Both ends of a suspension spring need locating in a robot that works among restaurant guests, so it mustn't squeak. The spring is 34 mm outside, of 3.5 mm wire, and pushes with 150 N at rest and at most 230 N. Below it is a flat metal face, 27.8 mm wide, with an 8 mm pin standing 6 mm out of its middle; that face tilts by about 4 degrees as the wheel moves. Above it there is only the end of an M8 set screw, which adjusts the preload.

There are two springs in each robot, so 800 ends a year. Up to 37 mm across is free around the spring.

One turned acetal piece serves both ends. Acetal slides quietly on metal as the lower face tilts, and a round part with one blind hole comes straight off bar.

The disc is 34 mm across, like the spring, and 4 mm thick. A 26 mm spigot rises 10 mm into the spring's 27 mm bore, with a 1 mm chamfer to lead it in.

The 8.1 mm hole is 7 mm deep. At the lower end the pin reaches 6 mm, so the disc lies flat on the metal. It overhangs the 27.8 mm face by 3.1 mm on each side; even with half of the 230 N on each overhang, 1.4 mm out, the bending stress in the 4 mm disc is only 3 MPa. At the upper end the set screw bears on the bottom of the hole and centres the seat by itself. Its tip, 24 mm² in area, presses with 230/24 = 10 MPa, with 7 mm of solid acetal beyond it.

The model, in build123d:

```python
"""Spring seat."""

from build123d import *

SEAT_D = 34
SEAT_T = 4
SPIGOT_D = 26
SPIGOT_H = 10
SEAT_HOLE = 8.1
SEAT_DEEP = 7
LEAD_IN = 0.5
UP = (Align.CENTER, Align.CENTER, Align.MIN)

with BuildPart() as seat:
    Cylinder(SEAT_D / 2, SEAT_T, align=UP)
    Cylinder(SPIGOT_D / 2, SEAT_T + SPIGOT_H, align=UP)
    chamfer(seat.edges().group_by(Axis.Z)[-1], 2 * LEAD_IN)
    Cylinder(SEAT_HOLE / 2, SEAT_DEEP, align=UP, mode=Mode.SUBTRACT)

result = seat.part
```
